This part closes the battery bay at the back of an indoor robot and keeps the pack pushed on to its plug.

- Datum: the centre of the opening in the robot's outer shell, 218 × 126 mm with corners of 10. The part goes in through it and is seen there.
- Behind lies a steel panel. Its bay opening is 174 wide and ends 57 above the datum; it is open at the bottom.
- The panel has M4 threads at 99 to each side, 35 above and 35 below.
- A foam pad, 156 × 96, is stuck on the inner face and presses on the pack with about 90 N.
- Staff remove it with a hex key.
- 200 a year.

A flat plate does the whole job. It is laser-cut from 2 mm DC01 and powder coated, because it is seen through the shell.

At 212 × 120 it leaves 3 mm all round in the shell's opening. It overlaps the bay by 19 mm at each side and 3 mm at the top. The corners have a radius of 7, so the gap stays even round the shell's radius of 10.

The pad's 90 N bends the plate between screws 198 apart. The moment in the middle is 45 × 99 − 45 × 39 = 2,700 N mm, and 2,700 / (120 × 2²/6) = 34 MPa. It bows by about 0.6 mm, which the foam follows. Four 4.5 mm holes give the M4 screws some play.

CAD program (CadQuery, mm):

```python
"""Battery door."""

import cadquery as cq

DOOR = (212, 120)
DOOR_T = 2
DOOR_HOLES = (198, 70)
CLEAR = {3: 3.4, 4: 4.5, 5: 5.5, 6: 6.6, 8: 9}


door = (
    cq.Workplane("XY")
    .box(*DOOR, DOOR_T, centered=(True, True, False))
    .edges("|Z")
    .fillet(7)
    .faces(">Z")
    .workplane(origin=(0, 0, DOOR_T))
    .rarray(*DOOR_HOLES, 2, 2)
    .hole(CLEAR[4])
)

result = door
```
